Design the arm that carries one motor of a racing quadcopter. Four meet at the craft's centre, at right angles, and one design must serve all corners. They break in crashes, so they must be cheap. Quantity: 8,000 a year.

Measured along the arm from the craft's centre:
- M3 screws from a plate below at 21.6 mm and 43 mm. The outer one ends in a press nut with a 4.2 mm shank.
- Motor axis at 116 mm. The motor is 27.6 mm across, with four M3 threads, 3.5 mm deep, on circles of 16 to 19 mm, at 45° to the arm. A 6 mm washer and screw head hang 1.7 mm below its face.
- A strap slot, 18.4 × 2.2 mm, passes beside the root. It is centred 12 mm along and 12 mm to the side away from the craft's nose or tail, and runs fore and aft, at 45° to the arm.
- Thrust is 13 N upward; the arm's own bending may raise the motor 3 mm.
- Shield the motor on the side toward the craft's nose or tail.

Phenolic laminate, routed from sheet, suits an arm that is replaced often: no tooling, and little cost per piece.

Stiffness sets the section. At 15 × 4.5 mm, with E = 7.5 GPa, 13 N on the 73 mm beyond the outer screw lifts the motor 2.0 mm. At 3 mm thick it would be 6.7 mm. The thickness also lets a standard M3 × 8 screw fill the motor's 3.5 mm thread exactly.

The root is a right-angled point, so four arms meet at the centre with 0.14 mm between neighbours. A notch clears the strap slot by 0.2 mm all round. At the far end a 30 mm wide pad supports the motor, and its slots let the screws sit anywhere from 16 to 19 mm. A 7 mm hole clears the shaft screw.

One hook reaches past the motor as a guard. Turning the arm over swaps the hook's side, so one outline serves all four corners.

The model, in build123d:

```python
"""Arm. Lies along x from the middle of the frame; the four roots butt against each other."""

from math import cos, radians, sin, sqrt, tan
from build123d import *

MOTOR_SPACING = 164
ARM_LENGTH = MOTOR_SPACING / sqrt(2)
ARM_T = 4.5
ARM_W = 15
ARM_PAD_R = 15
ARM_BOLT_AT = 43
ARM_ROOT_PLAY = 0.1
ARM_CENTRE_HOLE = 7
M3_HOLE = 3.2
PRESS_NUT_HOLE = 4.2
STRAP_SLOT_W = 2.2  # for straps up to 2 thick
BOTTOM_STRAP_SLOT = (17, 0, 18.4)  # from the craft's centre: sideways, fore and aft; then length, for a 16 mm strap
STRAP_RELIEF = 0.2  # the arms stand back from that slot
MOTOR_HOLES = [(8, 45), (9.5, 135), (8, 225), (9.5, 315)]  # radius, angle: the 16 x 19 cross
MOTOR_SLOT_AT, MOTOR_SLOT_TRAVEL = 8.75, 1.5
STACK_PITCH = 30.5
STACK_AT = STACK_PITCH / sqrt(2)


def rounded(corners):
    """A face from corners (x, y) or (x, y, radius), each rounded by its own radius."""
    points = [Vector(c[0], c[1]) for c in corners]
    ends, edges = [], []
    for k, (corner, p) in enumerate(zip(corners, points)):
        back, on = (points[k - 1] - p).normalized(), (points[(k + 1) % len(points)] - p).normalized()
        r, half = corner[2] if len(corner) > 2 else 0, radians(back.get_angle(on)) / 2
        ends.append((p + back * (r / tan(half)), p + (back + on).normalized() * (r / sin(half) - r), p + on * (r / tan(half))) if r else (p, p, p))
    for (a, middle, b), following in zip(ends, ends[1:] + ends[:1]):
        if (a - b).length > 1e-6:
            edges.append(Edge.make_three_point_arc(a, middle, b))
        if (b - following[0]).length > 1e-6:
            edges.append(Edge.make_line(b, following[0]))
    face = Face(Wire(edges))
    return face if face.normal_at().Z > 0 else -face


def polar(r, angle):
    return r * cos(radians(angle)), r * sin(radians(angle))


edge, m, r = ARM_W / 2, ARM_LENGTH, ARM_PAD_R
corners = [
    (ARM_ROOT_PLAY, 0, 3), (edge + ARM_ROOT_PLAY, -edge, 1),
    (m - 16.5, -edge, 14), (m - r * tan(radians(18)), -r, r), (m + r, -r, r),
    (m + r, 1.2, 8), (m + 14.4, 5, 6), (m + 18, 11.7, 2.2),
    (m + 7, r, 30), (m - 6, r, 22), (m - 19.5, edge, 24),
    (edge + ARM_ROOT_PLAY, edge, 1),
]
with BuildPart() as arm:
    with BuildSketch():
        add(rounded(corners))
        with Locations(polar(BOTTOM_STRAP_SLOT[0], -45)):
            SlotOverall(BOTTOM_STRAP_SLOT[2] + 2 * STRAP_RELIEF, STRAP_SLOT_W + 2 * STRAP_RELIEF, rotation=45, mode=Mode.SUBTRACT)
        with Locations((m, 0)):
            with PolarLocations(MOTOR_SLOT_AT, len(MOTOR_HOLES), MOTOR_HOLES[0][1]):
                SlotCenterToCenter(MOTOR_SLOT_TRAVEL, M3_HOLE, mode=Mode.SUBTRACT)  # 16 to 19 mm motor patterns
            Circle(ARM_CENTRE_HOLE / 2, mode=Mode.SUBTRACT)
    extrude(amount=ARM_T)
    with Locations((STACK_AT, 0)):
        Hole(M3_HOLE / 2)
    with Locations((ARM_BOLT_AT, 0)):
        Hole(PRESS_NUT_HOLE / 2)

result = arm.part
```
